Folding drone blades should swing on their pivots only when pushed with about 5 N at the tip, 650 mm out, and this part gives that friction. One lies on each side of every blade root. The root is 10 mm thick with a round end of 18 mm radius; it sits in a 14 mm gap between two flat metal plates whose ends are rounded to 17 mm radius. A 10 mm bolt shoulder passes through all of them and takes the blade's centrifugal pull. At full thrust the root prises against the part with 2.8 kN. Nobody will oil it, and it gets wet. We fit 3,200 a year.

Dry sliding in the wet, with steady friction, points to acetal. The part is a plain washer, so it is drilled, turned and parted from rod with no tool to pay for.

The gap leaves (14 − 10) / 2 = 2 mm for each. The outside is 34 mm, the same as the plates' ends, so the whole ring bears on the plate and the friction acts at a large radius. The 10.2 mm bore runs free on the shoulder.

The bearing face is about 794 mm². When the root prises, roughly half of it carries the load: 2,800 / 397 = 7.1 MPa, which acetal stands.

Both outer edges have a 0.3 mm chamfer.

The model, in FreeCAD:

```python
"""Blade spacer."""

import FreeCAD as App
import Part
from FreeCAD import Vector

CLAMP_END_R = 17
CLAMP_GAP = 14
BLADE_ROOT_T = 10
BLADE_BORE = 10.2
BLADE_SPACER_T = (CLAMP_GAP - BLADE_ROOT_T) / 2


def turned(profile):
    """Revolves a profile of (radius, z) about z."""
    points = [Vector(r, 0, z) for r, z in profile]
    face = Part.Face(Part.makePolygon(points + points[:1]))
    return face.revolve(Vector(0, 0, 0), Vector(0, 0, 1), 360)


def blade_spacer_profile():
    """The friction faces between a blade's root and its clamp."""
    bore, r, t, edge = BLADE_BORE / 2, CLAMP_END_R, BLADE_SPACER_T, 0.3
    return [(bore, 0), (r - edge, 0), (r, edge), (r, t - edge), (r - edge, t), (bore, t)]


result = turned(blade_spacer_profile())
Part.show(result)
```
